This is the floor under two battery packs in the pod of a 16 kg drone. The packs sit on a slide that is moved to balance the aircraft.

Datum: x aft from the wing's leading edge, y from the centre line; underside at one level.
- Bay frame, x -250 to -246: window 100 mm wide.
- Front frame, x 24 to 30, and stop frame, x 115 to 119: windows 134.4 mm wide, lower corners of 12 mm radius.
- Rear frame, x 276 to 280: two slots for tabs 14 mm wide, at y ±42.
- A landing shoe bears on the underside, x -50 to 24, y ±55.
- Slide: one M5 screw into a 16 mm wide bar bonded below, at x -183 or -108, y 0.
- The slide's two lugs, 12 mm long at y 22 to 28 each side, start at x 40 and must stop after 125 mm of travel.
- Motor leads rise at x 243 to 276, y ±27.
- Their controller lies in the belly under the floor, x 198 to 260, y ±16, its top 3 mm below the sheet.
- Packs press down with up to 700 N in a hard landing.
- 120 a year.

Everything here lies in one plane, so a flat sheet does the job: 3 mm birch plywood, its face grain lengthwise, laser-cut and varnished. It is light and bonds well to the frames.

The outline steps to suit each frame. A tongue 99.6 mm wide enters the bay frame's window. The middle is 144 mm wide between the bay and front frames. Aft of that it narrows to 110 mm, which passes between the rounded corners of the two 134.4 mm windows. Two 14 mm tabs, 4 mm long, locate it in the rear frame.

The slide's stop is simply a window 137 mm long, from x 40 to 177: 12 mm of lug plus 125 mm of travel. A notch 64 mm wide at the aft edge lets the motor leads up.

Four openings of 80 × 26 mm lighten the front. They leave a 24 mm strip down the middle, enough for the 16 mm bar and its two 5.5 mm screw holes. The sheet is left whole over the landing shoe.

Between the stop and rear frames the plywood alone would be too weak. Beside the slide's window and the 44 × 68 mm opening over the controller, only two strips 21 mm wide are left. With the slide right aft one pack stands there, and its 350 N spread over the 157 mm span gives 350 × 157 / 8 = 6870 N mm on 2 × 21 × 3² / 6 = 63 mm³: 109 MPa, where birch plywood bears some 65 MPa along its face grain. So the face grain runs lengthwise, and a pultruded carbon strip 20 × 2 mm, 156 mm long, lies under each side from the stop frame to the rear frame. Carbon is about 8 times as stiff as this plywood, so the two sides together count as 966 mm⁴ of plywood, with the upper face 3.6 mm from the neutral line: 6870 × 3.6 / 966 = 26 MPa in mid-span. The strips add 20 g. They wouldn't pass through the stop frame's window, so they are bonded with epoxy, to unvarnished wood, once that frame is on; the model shows them in place.

The model, in CadQuery:

```python
"""Battery tray. z runs up from the drone's feet; the sheet's underside lies at z 177."""

import cadquery as cq

SIDES = (-1, 1)  # left, right
PLY = 3
FRAME_PLY = 4
CLEAR = {3: 3.4, 4: 4.5, 5: 5.5}  # clearance holes for metric screws
BELLY_SINK_X = 229
BAY_FRAME = (-250, 274.5, (50, 177, 240))
FRONT_FRAME = (24, 307, (67.2, 177, 262))
STOP_FRAME = (115, 302, (67.2, 177, 262))
REAR_FRAME = (276, 305, (29, 186, 284))
TUNNEL_RADIUS = 12
TAB_W = 14
TRAY_TAB_Y = 42
TRAY_Z = 177
TRAY_HALF = 72
SLIDE_LUG = (40, 12)
TRIM, TRIM_STEP, TRIM_HOLES, TRIM_X = 125, 25, 3, -183
TRIM_NUTS = (TRIM_X, TRIM_X + TRIM_HOLES * TRIM_STEP)
STRIP = (20, 2)  # width and thickness of the carbon strips under the sheet


def plate(points, length, width, thickness=PLY):
    """Rectangular plates centred on the points, standing on the sheet's underside."""
    return cq.Workplane("XY", origin=(0, 0, TRAY_Z)).pushPoints(points).rect(length, width).extrude(thickness)


def window(points, length, width, radius):
    """Cutters for windows with rounded corners."""
    return plate(points, length, width).edges("|Z").fillet(radius)


start, end, narrow, wide = BAY_FRAME[0], REAR_FRAME[0], BAY_FRAME[2][0] - 0.2, FRONT_FRAME[2][0] - TUNNEL_RADIUS - 0.2
edge = [(start, narrow), (start + FRAME_PLY, narrow), (start + FRAME_PLY, TRAY_HALF), (FRONT_FRAME[0], TRAY_HALF), (FRONT_FRAME[0], wide), (end, wide)]
lug, length = SLIDE_LUG
tray = (
    cq.Workplane("XY", origin=(0, 0, TRAY_Z))
    .polyline([(x, -y) for x, y in edge] + edge[::-1])
    .close()
    .extrude(PLY)
    .union(plate([(end, s * TRAY_TAB_Y) for s in SIDES], 2 * FRAME_PLY, TAB_W))
    .cut(window([(x, s * 25) for x in (-199, -105) for s in SIDES], 80, 26, 8))
    .cut(window([(lug + (length + TRIM) / 2, 0)], length + TRIM, 68, 4))
    .cut(window([(BELLY_SINK_X - 21, 0)], 44, 68, 8))
    .cut(window([(end, 0)], 78, 64, 6))  # the belly controller's leads
    .cut(
        cq.Workplane("XY", origin=(0, 0, TRAY_Z))
        .pushPoints([(x, 0) for x in TRIM_NUTS])
        .circle(CLEAR[5] / 2)
        .extrude(PLY)
    )
)

# the carbon strips, bonded on once the stop frame is in place
front, rear = STOP_FRAME[0] + FRAME_PLY + 0.5, end - 0.5
strips = [((front + rear) / 2, s * (wide - 0.5 - STRIP[0] / 2)) for s in SIDES]
tray = tray.union(plate(strips, rear - front, STRIP[0], -STRIP[1]))

result = tray
```
